The top of a turbomolecular pump's casing joins the customer's chamber by ISO-K 400 (450 mm outside, 17 mm thick, 400 mm centring bore, held by claws or a collar flange) and also presses down the stack of stator rings inside. Heights count from the top of the uppermost ring, which has a 403 mm bore and is 413.8 mm across for its first 2.4 mm and 422 mm below that; the casing's wall, 424 mm inside and 434 mm outside, is welded on at -6 mm, screws on the spinning rotor reach up to 17.8 mm, an optional screen must lie above them and below the centring ring, and the sealing face may be at most 98 mm up. The wall pulls down with 60 kN, the chamber must get below 5e-6 Pa, the inlet is baked at 80 C, and 200 are needed a year.

One turned ring of 304 does both jobs: it welds to the casing's wall and holds a clean sealing face. Welding distorts it, so stock stays on the sealing face, shoulder and register until the casing is welded and trued.

The shoulder bears on the top ring's flat, from 403 to 413 mm, with 60,000/6,400 = 9 N/mm². Below it, a 422.2 mm register centres the ring within 0.1 mm all round.

Under the 450 mm rim the neck is 426 mm across and 17 mm high. Claws can therefore reach the groove in the rim's back, which runs from 435 to 445 mm and is 2 mm deep. A round groove in the rim's edge takes a collar flange's wire ring.

The screen lies on a 396 mm ledge at 26.5 mm, 8.7 mm above the spinning screws. The ledge costs only 2% of the 400 mm opening. The centring bore adds 17 mm above it, which puts the sealing face at 43.5 mm.

The part in CadQuery (millimetres):

```python
"""Inlet flange. z = 0 is the shoulder that bears on the stator stack."""

import cadquery as cq

PLAY = 0.2
INLET_D, INLET_T, INLET_BORE, INLET_LAND, INLET_WIRE, INLET_H = 450, 17, 400, 20, 5, 43.5
LEDGE_D, LEDGE_T = 396, 3  # carries the optional inlet screen, below the centring ring
CLAW_IN, CLAW_OUT, CLAW_DEPTH = 15, 5, 2  # ISO-K claw groove, under the flange's diameter
CASING_D = 434
NECK_D = 426
NECK_H = 17
ROTOR_D = 400
GAP = 1.5
SPACER_BORE = ROTOR_D + 2 * GAP
SPACER_D = 422
STUB = 6
NECK = (NECK_D, INLET_H - INLET_T - NECK_H, INLET_H - INLET_T)

REGISTER_CHAMFER, RIM_CHAMFER, BORE_CHAMFER = 0.8, 1, 0.5

_, neck, back = NECK
register, ledge = SPACER_D + PLAY, INLET_H - INLET_LAND

blank = (
    cq.Workplane("XZ")
    .polyline([
        (register / 2, -STUB + REGISTER_CHAMFER),
        (register / 2 + REGISTER_CHAMFER, -STUB),
        (CASING_D / 2, -STUB),
        (CASING_D / 2, neck),
        (NECK_D / 2, neck),
        (NECK_D / 2, back),
        (INLET_D / 2, back),
        (INLET_D / 2, INLET_H - RIM_CHAMFER),
        (INLET_D / 2 - RIM_CHAMFER, INLET_H),
        (INLET_BORE / 2 + BORE_CHAMFER, INLET_H),
        (INLET_BORE / 2, INLET_H - BORE_CHAMFER),
        (INLET_BORE / 2, ledge + LEDGE_T),
        (LEDGE_D / 2, ledge + LEDGE_T),
        (LEDGE_D / 2, ledge),
        (SPACER_BORE / 2, ledge),
        (SPACER_BORE / 2, 0),
        (register / 2, 0),
    ])
    .close()
    .revolve(360, (0, 0), (0, 1))
)

# The claws' groove in the back face, and the groove for a collar flange's wire ring.
claw_groove = (
    cq.Workplane("XY", origin=(0, 0, back))
    .circle((INLET_D - CLAW_OUT) / 2)
    .circle((INLET_D - CLAW_IN) / 2)
    .extrude(CLAW_DEPTH)
)
wire_groove = (
    cq.Workplane("XZ")
    .moveTo(INLET_D / 2, back + INLET_T / 2)
    .circle(INLET_WIRE / 2)
    .revolve(360, (0, 0), (0, 1))
)

result = blank.cut(claw_groove).cut(wire_groove)
```
